Main half of a pluggable fibre module, 56.7 mm long. Datum: nose front x=0, middle y=0, latch face z=0 (mm).

- Outside: 13.5 x 8.5 behind x=9.2; a 0.08 band lies flush at x=13.7–19.25; its spring fingers reach forward to x=9.7, and their tips sink in when pressed.
- LC plugs: y=±3.125, z=−4.7, latched at x=2.4.
- Optical barrels: sleeve 2.9 diameter from x=8.3, flange 4.5 from x=11.2, neck 3.4 diameter at x=12.1–13.3, then body 5.4 to x=16.3; pushed inwards with 5 N.
- Board: parts face z=−3.25, 11.6 wide to x=45.2, then 9.2; side notches of 1.4 diameter centred at x=29, y=±5.95.
- Chip: 0.45 W, face z=−4.15 at x=32.8, on a 2.0 pad squeezed to 1.6.
- Host connector: last 10.4 open, 11.9 wide.
- Cover: seam z=−1.65; M1.4 screws at x=5.95, y=±4.55; tail wedged down at x=46.3.
- Handle: axle 1.3 at x=1.7, z=0.72, stopped at 90° by cams 7.0 wide over all; arms 12.6 apart, whose spring tongues (front edge x=2.55) click at z=−8.1.
- Lever: 4.7 wide, but 6.9 at x=1.2–3.25, where the handle's cams press it; 1.0 trunnions, 6.4 over their ends, at x=5, z=0.23; return spring, 1.3 inside, at x=3.4.
- 300,000 a year.

Nearly every neighbour drops in from the latch side, so the base is an open trough that steps down from seam to floor, with 1 degree of draft. At 300,000 a year it is die-cast in zinc and nickel plated. One slide draws the ports and one more draws each side.

With the draft, the connector's opening leaves 0.67 mm walls at the latch face, which zinc fills. The floor is 0.9 mm, but 0.82 under the band and 0.63 below the ports' key grooves. The side walls inside the band thin to 0.62 mm at the seam.

A wall 1.1 mm thick stands behind the ports. Each barrel's neck lies in a 3.44 mm slot there, and the wall's front face takes the 5 N. Under the chip a pedestal rises 1.85 mm from the floor to meet the pad.

The screw holes are cored 1.25 mm wide and stop 2.55 mm deep, so nothing falls into the ports. The trunnion slots open upwards, so the lever drops in. A lip at the front stops the handle, and a dimple 0.25 mm high on each side of the nose gives the click. Rails at the rear slope 12 degrees to draw the cover down.

The model, in FreeCAD:

```python
"""Base. The latch face is at z=10.5 here, so the brief's z is this z less 10.5."""

from math import asin, degrees, radians, sqrt, tan

import FreeCAD as App
import Part
from FreeCAD import Vector

LENGTH, WIDTH, HEIGHT, EDGE_R = 56.7, 13.5, 8.5, 0.4
STOP = LENGTH - 47.5                    # the nose's shoulder, which meets the cage
BACK = 2.0                              # the module's top face, here underneath
BELLY = BACK + HEIGHT
NOSE_W = 13.7
NOSE_TOP, NOSE_LOW = BELLY + 2.0, BACK - 1.0
NECK_L, NECK_W, NECK_R = 3.45, 12.4, 0.35                   # the nose is narrower between the bail's arms
COVER_END, RAIL_X, RAIL_IN = LENGTH - 10.4, (45.5, LENGTH - 1.9), 6.08
DRAFT, GAP = 1, 0.1                     # GAP: the play that outlasts a casting's tolerance
LUG_GAP = 7.3
SEAM, BLOCK_TOP, BLOCK_X = BELLY - 1.65, BELLY + 0.8, (3.05, 8.3)
FLOOR, DECK = BACK + 0.9, BACK + 2.1
TOE_H = 0.7
TOE_RAMP = 12
LEDGE_X, LEDGE_IN, BULKHEAD_X = 26.0, 5.3, COVER_END - 0.8
SCREW_X = 5.95
SCREW_Y = 4.55
PILOT_D, PILOT_DEPTH = 1.25, 2.55       # cored and blind, so that nothing falls into the ports
PORT, PORT_Y, OPTIC_Z = 4.69, 6.25 / 2, BELLY - 4.7
LC_CATCH = 2.4
LC_WINDOW = 2.8
LC_KEY = 2.5
LC_WAY, LC_STEP, LC_EARS = 3.45, 1.05, 4.3                  # the latch's stepped way under the catch, and its ears
PORT_LOW = OPTIC_Z - PORT / 2
KEY_LOW = PORT_LOW - 0.7                # floor of the groove for the latch's root
FOCUS = LC_CATCH + 9.9                  # where the ferrule ends
GROOVE_D, GROOVE = 3.4, (-0.2, 1.0)     # on the barrel, from the ferrule's end
SADDLE_X = (FOCUS + GROOVE[0], FOCUS + GROOVE[1] - 0.05)    # the flange bears on its front face
SADDLE_TOP, SEAT_PLAY = SEAM - 0.7, 0.04
BARREL_D = 5.4
BARREL_END = 4.0
FLANGE_X = -1.1
BARREL_WAY = (3.4, 0.3)                 # width and depth of the groove in the nose block that a barrel's sleeve is lowered through
CAN_X = FOCUS + BARREL_END
CARD_W = 9.2
CARD_T = 1.0
CARD_Z = BELLY - 2.25                   # the face toward the belly
PARTS_Z = CARD_Z - CARD_T
PEG_X, PEG_Y, PEG_D = 29.0, 5.95, 1.2
GUIDE_W = CARD_W + 0.1                  # between the bulkhead's cheeks, which centre the card
BULKHEAD_RELIEF = (4.0, 0.2, 0.8)       # width, depth and height of the recess that keeps the shell off the soft-start parts
CHIP_X = 32.8
CHIP_H = 0.9
LEDGE_Z = PARTS_Z - GAP                 # the thermal pad holds the board against the cover's tongues
PAD, PAD_T, PAD_SQUEEZE = 5.0, 2.0, 0.4
PEDESTAL = PARTS_Z - CHIP_H - PAD_T + PAD_SQUEEZE
PLAY = 0.07                             # a side, in both pivots
AXLE_D = 1.3
AXLE = (1.7, 0, BELLY + AXLE_D / 2 + PLAY)
ARM_T = 0.55
YOKE_OUT = 3.2
CLICK_W = 0.85
DIMPLE_Z, DIMPLE_R, DIMPLE_H = 2.4, 0.8, 0.25               # on the neck; it bends the tongue 0.15, for 4 N at the grip
ARM_REAR, ARM_IN = NECK_L - 0.05, NOSE_W / 2 - ARM_T
TRUNNION_D = 1.0
PIVOT = (5.0, 0, BLOCK_TOP - TRUNNION_D / 2 - PLAY)
CHANNEL_W = 5.1
CROTCH_X = 8.9
SPRING_X = 3.4
STRIP, BEND_R = 0.08, 0.4
SEAT_END = 19.4
RELIEF_X, RELIEF, BACK_RELIEF = 10.7, 0.3, 0.05             # groove that the fingers' tips sink into
SIDES = (1, -1)
X, Y, Z = Vector(1, 0, 0), Vector(0, 1, 0), Vector(0, 0, 1)


def across(width, middle=0):
    return middle - width / 2, middle + width / 2


def wedge(length, width, height, inset_x, inset_y):
    """A block on the origin, each side leaning in by its inset at the top."""
    x, y = length / 2, width / 2
    solid = Part.makeWedge(
        -x, 0, -y, -y + inset_y, -x + inset_x,
        x, height, y, y - inset_y, x - inset_x,
    )
    return solid.rotated(Vector(), X, 90)


def drafted(length, width, height, r, draft):
    """A block on the origin with upright edges of radius r, narrowing upward by the draft."""
    inset = height * tan(radians(draft))
    if not r:
        return wedge(length, width, height, inset, inset)
    if not draft:
        solid = wedge(length, width, height, 0, 0)
        upright = [e for e in solid.Edges if abs(e.CenterOfMass.z - height / 2) < 0.001]
        return solid.makeFillet(r, upright)
    x, y = length / 2 - r, width / 2 - r
    corners = []
    for i, (cx, cy) in enumerate([(x, y), (-x, y), (-x, -y), (x, -y)]):
        centre = Vector(cx, cy, 0)
        corner = Part.makeCone(r, r - inset, height, centre, Z, 90)
        corners.append(corner.rotated(centre, Z, 90 * i))
    lengthwise = wedge(length, 2 * y, height, inset, 0)
    crosswise = wedge(2 * x, width, height, 0, inset)
    return lengthwise.multiFuse([crosswise] + corners).removeSplitter().Solids[0]


def block(xs, ys, zs, r=0, draft=0, blend=0):
    """A rectangle at zs[0], drawn to zs[1] and narrowing by the draft; blend rounds the edges there."""
    solid = drafted(abs(xs[1] - xs[0]), abs(ys[1] - ys[0]), abs(zs[1] - zs[0]), r, draft)
    if blend:
        end = max(solid.Faces, key=lambda f: f.CenterOfMass.z)
        solid = solid.makeFillet(blend, end.Edges)
    if zs[1] < zs[0]:
        solid = solid.rotated(Vector(), X, 180)
    return solid.translated(Vector(sum(xs) / 2, sum(ys) / 2, zs[0]))


def extruded(points, run):
    """A closed polygon, drawn along run."""
    return Part.Face(Part.makePolygon(points + points[:1])).extrude(run)


def prism(points, ys):
    """A side view (x, z), drawn from ys[0] to ys[1]."""
    return extruded([Vector(x, ys[0], z) for x, z in points], Vector(0, ys[1] - ys[0], 0))


def bar(xs, width, zs, r, y=0, draft=0):
    """A rounded section, drawn along x."""
    solid = drafted(zs[1] - zs[0], width, xs[1] - xs[0], r, draft)
    return solid.rotated(Vector(), Y, 90).translated(Vector(xs[0], y, sum(zs) / 2))


def slot(centre, d, reach, run):
    """A round-bottomed seat for a pin along run, open up."""
    side = Z.cross(run).normalize() * (d / 2)
    up = Vector(0, 0, reach)
    left, right = centre - side, centre + side
    arc = Part.Arc(left, centre - Vector(0, 0, d / 2), right).toShape()
    rest = Part.makePolygon([right, right + up, left + up, left])
    return Part.Face(Part.Wire([arc] + rest.Edges)).extrude(run)


def wall_y(z):
    """Half the trough's width at that height."""
    return RAIL_IN - (BELLY - z) * tan(radians(DRAFT))


def inner(z):
    return across(2 * wall_y(z))


def outside():
    """The outer form that base and cover share."""
    shell = block((0, NECK_L), across(NECK_W), (NOSE_LOW, NOSE_TOP)).fuse(
        block((NECK_L, STOP), across(NOSE_W), (NOSE_LOW, NOSE_TOP))
    ).removeSplitter()
    neck = []
    for edge in shell.Edges:
        c = edge.CenterOfMass
        if c.x < 0.01 or (c.x < NECK_L - 0.01 and c.z > NOSE_TOP - 0.01):
            neck.append(edge)
    shell = shell.makeFillet(NECK_R, neck)
    low_sides = [
        e for e in shell.Edges
        if e.CenterOfMass.z < NOSE_LOW + 0.01 and abs(e.CenterOfMass.y) > NOSE_W / 2 - 0.01
    ]
    shell = shell.makeChamfer(0.2, low_sides)
    width, low, high = WIDTH - 2 * STRIP, BACK + STRIP, BELLY - STRIP       # the collar lies flush in its seat
    return (
        shell
        .fuse(bar((STOP, RELIEF_X), width - 2 * RELIEF, (low + BACK_RELIEF, high - RELIEF), BEND_R))
        .fuse(bar((RELIEF_X, SEAT_END), width, (low, high), BEND_R))
        .fuse(bar((SEAT_END, LENGTH), WIDTH, (BACK, BELLY), EDGE_R))
    )


def ramp(x):
    """A point of the slope under the rails, which draws the toes down."""
    return x, SEAM + TOE_H + (COVER_END - x) * tan(radians(TOE_RAMP))


def seam(gap, toe):
    """Side view of the cover's share of the outer form; gap is the play at its steps, toe the top of its toes from the rear."""
    front, rear = BLOCK_X
    return [(-1, BELLY + gap), (front - gap, BELLY + gap), (front + 0.05 - gap, BLOCK_TOP), (rear - 0.15 + gap, BLOCK_TOP),
            (rear + gap, SEAM), (toe[0][0], SEAM), *toe, (RAIL_X[0] - 2 * gap, NOSE_TOP + 1), (-1, NOSE_TOP + 1)]


def port_core(y):
    """The room of one LC plug under the nose block, half a degree of draft a side, with lead-ins that press its latch down."""
    step, end, top = PORT_LOW - LC_STEP, LC_CATCH + 0.3, PORT_LOW + 0.5
    mouth = PORT + 0.1
    return (
        bar((0, BLOCK_X[1]), mouth, across(mouth, OPTIC_Z), 0.25, y, draft=0.5)
        .fuse(prism([(0, step - 0.55), (1.3, step), (end, step), (end, top), (0, top)], across(LC_WAY, y)))
        .fuse(prism([(0, PORT_LOW - 0.5), (1.3, PORT_LOW + 0.1), (0, top)], across(LC_EARS + GAP, y)))
    )


base = outside().cut(prism(seam(0, [ramp(COVER_END + GAP), ramp(RAIL_X[0])]), across(NOSE_W + 1)))

# lead-ins at the rear
base = base.cut(
    prism([(RAIL_X[1], BELLY), (LENGTH, BELLY), (LENGTH, DECK + 0.8), (RAIL_X[1] + 0.6, BELLY - 0.6)], across(WIDTH))
).cut(prism([(LENGTH - 0.4, BACK), (LENGTH, BACK + 0.4), (LENGTH, BACK)], across(WIDTH)))
for s in SIDES:
    corner = Vector(LENGTH, s * (WIDTH / 2 + 0.15), 0)
    diamond = [(-0.9, 0), (0, -0.45), (0.9, 0), (0, 0.45)]
    base = base.cut(extruded([corner + Vector(x, y, 0) for x, y in diamond], Vector(0, 0, BELLY)))

# trough in steps: saddle wall, cradle, cans, board ledges, parts, rear deck
width, depth, height = BULKHEAD_RELIEF
base = (
    base
    .cut(block((SADDLE_X[0] - GAP, LENGTH + 1), inner(BELLY), (BELLY, SADDLE_TOP), draft=DRAFT))
    .cut(block((SADDLE_X[1] - 0.05, LEDGE_X), inner(SADDLE_TOP), (SADDLE_TOP, OPTIC_Z), draft=DRAFT))
    .cut(block((LEDGE_X - 1, LENGTH + 1), inner(SADDLE_TOP), (SADDLE_TOP, LEDGE_Z), draft=DRAFT))
    .cut(block((CAN_X - 0.2, LEDGE_X - 0.05), inner(OPTIC_Z), (OPTIC_Z, FLOOR), draft=DRAFT, blend=0.4))
    .cut(block((LEDGE_X - 2, BULKHEAD_X), across(2 * LEDGE_IN), (LEDGE_Z, FLOOR), 0.8, 2 * DRAFT, blend=0.4))
    .cut(block((BULKHEAD_X - 1, COVER_END + 1), across(GUIDE_W), (LEDGE_Z, LEDGE_Z - GAP)))
    .cut(block((BULKHEAD_X - 1, BULKHEAD_X + depth), across(width), (LEDGE_Z, LEDGE_Z - height), 0.3, DRAFT))
    .cut(block((BULKHEAD_X, COVER_END + 1), across(width), (LEDGE_Z, LEDGE_Z - 2 * GAP)))
    .cut(block((COVER_END, LENGTH + 1), inner(LEDGE_Z), (LEDGE_Z, DECK), draft=DRAFT, blend=0.3))
    .fuse(block(across(PAD + 1, CHIP_X), across(PAD + 1), (FLOOR, PEDESTAL), 0.8, 5))
)
peg_h = CARD_T - 0.1
for s in SIDES:
    # pegs for the board's notches
    base = base.fuse(
        Part.makeCone(PEG_D / 2, PEG_D / 2 - peg_h * tan(radians(2)), peg_h, Vector(PEG_X, s * PEG_Y, LEDGE_Z))
    )
for s in SIDES:
    base = base.cut(port_core(s * PORT_Y))

for s in SIDES:
    base = base.cut(
        block((COVER_END + 0.8, LENGTH - 1), (s * 0.3, s * LEDGE_IN), (DECK, FLOOR), 1.1, 3, blend=0.4)
    ).fuse(
        block((BULKHEAD_X, COVER_END), (s * GUIDE_W / 2, s * (RAIL_IN + 0.4)), (LEDGE_Z, SEAM), 0.25, DRAFT, blend=0.15)    # cheek
    )
    # LC port: open end and way in for the barrel, key slot, window behind the catch
    y = s * PORT_Y
    top = (PORT + 0.1) / 2
    low = top - (SEAM - PORT_LOW) / tan(radians(89.45))
    opening = [(-low, PORT_LOW), (low, PORT_LOW), (top, SEAM), (-top, SEAM)]
    base = (
        base
        .cut(extruded([Vector(BLOCK_X[1], y + dy, z) for dy, z in opening], Vector(SADDLE_X[0] - BLOCK_X[1], 0, 0)))
        .cut(block((BLOCK_X[1] - BARREL_WAY[1], STOP), across(BARREL_WAY[0], y), (BLOCK_TOP, OPTIC_Z), 0.3, DRAFT))
        .cut(block((BLOCK_X[1] - 0.5, FOCUS + FLANGE_X), across(LC_KEY, y), (PORT_LOW + 0.5, KEY_LOW)))
        .cut(block((-1, BLOCK_X[1] + 0.04), across(LC_KEY + 0.1, y), (NOSE_LOW, PORT_LOW + 0.1), draft=DRAFT))
        .cut(block((LC_CATCH - 0.01, LC_CATCH + LC_WINDOW), across(PORT + 0.05, y), (NOSE_LOW, PORT_LOW + 0.3), draft=0.5))
    )
    # the barrel's neck lies at the bottom of a slot in the saddle wall, its body in the cradle
    seat = (y, OPTIC_Z + SEAT_PLAY / 2)
    base = base.cut(
        slot(Vector(SADDLE_X[0], *seat), GROOVE_D + SEAT_PLAY, GROOVE_D, Vector(2, 0, 0))
    ).cut(
        Part.makeCylinder((BARREL_D + SEAT_PLAY) / 2, BARREL_END, Vector(SADDLE_X[1], *seat), X)
    )

# channel for the lever, behind the lip that stops the cams
lip = AXLE[0] - AXLE_D / 2
pivot_d, pivot_w = TRUNNION_D + 2 * PLAY, 2 * YOKE_OUT + 0.2
base = (
    base
    .cut(block((lip, BLOCK_X[1] + 1), across(CHANNEL_W + 0.1), (BLOCK_TOP, SEAM), draft=DRAFT))
    .cut(block((lip - 0.02, NECK_L + 0.3), across(LUG_GAP), (BLOCK_TOP, SEAM), draft=DRAFT))
    .cut(block((PIVOT[0] + 0.3, CROTCH_X - GAP), across(CHANNEL_W), (SEAM, SEAM - GAP / 2)))      # under the tail
    .cut(slot(Vector(PIVOT[0], -pivot_w / 2, PIVOT[2]), pivot_d, 2 * pivot_d, Vector(0, pivot_w, 0)))
)
base = base.fuse(Part.makeCone(0.6, 0.5, 0.6, Vector(SPRING_X, 0, SEAM)))      # spring spigot

# dimples, each against the front edge of a tongue of the shut bail
sunk = DIMPLE_R - DIMPLE_H
dimple_x = ARM_REAR - CLICK_W - sqrt(DIMPLE_R ** 2 - (sunk + ARM_IN - NECK_W / 2) ** 2)
for s in SIDES:
    dimple = Part.makeSphere(
        DIMPLE_R,
        Vector(dimple_x, s * (NECK_W / 2 - sunk), DIMPLE_Z),
        Vector(0, s, 0),
        degrees(asin(sunk / DIMPLE_R)),
        90,
        360,
    )
    base = base.fuse(dimple)

for s in SIDES:
    base = base.cut(
        Part.makeCylinder(PILOT_D / 2, PILOT_DEPTH, Vector(SCREW_X, s * SCREW_Y, BLOCK_TOP - PILOT_DEPTH))
    )

result = base.removeSplitter()
Part.show(result)
```
